Two of these, one each side, hold down the lid of a laboratory instrument. Datum, mm: x outward from the foot's inner edge, y from its middle, z up from its seat.

The foot stands in a pocket 23 × 91 and takes M4 screws at (11, ±37). The lid's side is at x = -2.

A handle turns about an axis along x at y = 0, z = 36. Its hub has a curved rim, 23 inside and 28 outside radius, from x = 4.5 to a disc at x = 14. The inside has 3° of draft: it is 23 at the disc and opens to 23.5 at x = 4.5. The rim swings in below this part, which must then stop the lid rising, with little play. The lid pulls up with 70 N on each side.

On the left side a sprung catch, lying at x = 0.3 to 3.8, must land on a corner at y = 15, z = 21.

Spills and ethanol reach it. 6,000 a year.

A curved rim has to pass underneath, so the part is a hook on a foot, with an underside that follows the rim. That shape, small and wet at times, suits an investment casting in stainless 304; only the screw holes are drilled.

The underside has a radius of 22.8 mm about the handle's axis, 0.2 mm less than the rim at the disc. The rim's draft makes the gap 0.3 mm at the hook's end, and wider toward the web. The hook reaches x = 12.5, which leaves 1.5 mm to the disc. Its web is 3.5 mm thick and stands 1 mm clear of the rim. The web is 30 mm long and 21 mm high, so its rear top corner is where the catch lands.

So the rim bears on the hook's end, and the 70 N acts 10.75 mm from the web's middle: 70 × 10.75 / (30 × 3.5² / 6) = 12 MPa, far below the steel's yield of about 200 MPa. A 2 mm fillet eases the web into the 4 mm foot. Front and rear halves match, so one casting, turned round, fits either side.

CAD program (build123d, mm):

```python
"""Latch."""

from build123d import *

WALL = 3
PLATE_Z = 197
PLATE_T = 2
PLATE_TOP = PLATE_Z + PLATE_T
SEAT_Z = PLATE_TOP + WALL
LATCH = (22, 90)
LATCH_T = 4
LATCH_SCREWS = [(11, -37), (11, 37)]
HOOK_L = 30
HOOK_Z = 223
AXIS_Z = 238
RIM_R = 23


def clearance(d):
    return {3: 3.4, 4: 4.5, 5: 5.5}[d]


def pad(size, r, z0, z1, taper=0, spots=((0, 0),), mode=Mode.ADD, on=Plane.XY):
    """Rectangles with round corners, drawn at z0, that run to z1 and narrow by the taper."""
    with BuildSketch(on.offset(z0)) as s:
        with Locations(*spots):
            RectangleRounded(*size, r) if r else Rectangle(*size)
    extrude(s.sketch, abs(z1 - z0), dir=on.z_dir * (z1 - z0), taper=taper, mode=mode)


def rod(d, z0, z1, taper=0, spots=((0, 0),), mode=Mode.ADD, on=Plane.XY):
    """The same with circles."""
    with BuildSketch(on.offset(z0)) as s:
        with Locations(*spots):
            Circle(d / 2)
    extrude(s.sketch, abs(z1 - z0), dir=on.z_dir * (z1 - z0), taper=taper, mode=mode)


def holes(d, z0, z1, spots=((0, 0),), on=Plane.XY, taper=0):
    rod(d, z0, z1, taper, spots, Mode.SUBTRACT, on)


def latch_casting():
    axis, top = AXIS_Z - SEAT_Z, HOOK_Z - SEAT_Z
    with BuildPart() as p:
        with BuildSketch(Plane.YZ):
            with Locations((0, axis)):
                Circle(RIM_R - 0.2)
            with Locations((0, top / 2)):
                Rectangle(HOOK_L, top, mode=Mode.INTERSECT)
        extrude(amount=12.5)
        pad((3.5, HOOK_L), 0, 0, top, spots=[(1.75, 0)])
        pad(LATCH, 1, 0, LATCH_T, spots=[(LATCH[0] / 2, 0)])
        fillet(p.edges().filter_by(Axis.Y).sort_by_distance((3.5, 0, LATCH_T))[0], 2)
        fillet(p.edges().filter_by(GeomType.CIRCLE).sort_by_distance((3.5, 0, axis - RIM_R))[0], 0.6)
    return p.part


with BuildPart() as p:
    add(latch_casting())
    holes(clearance(4), 0, LATCH_T, LATCH_SCREWS)

result = p.part
```
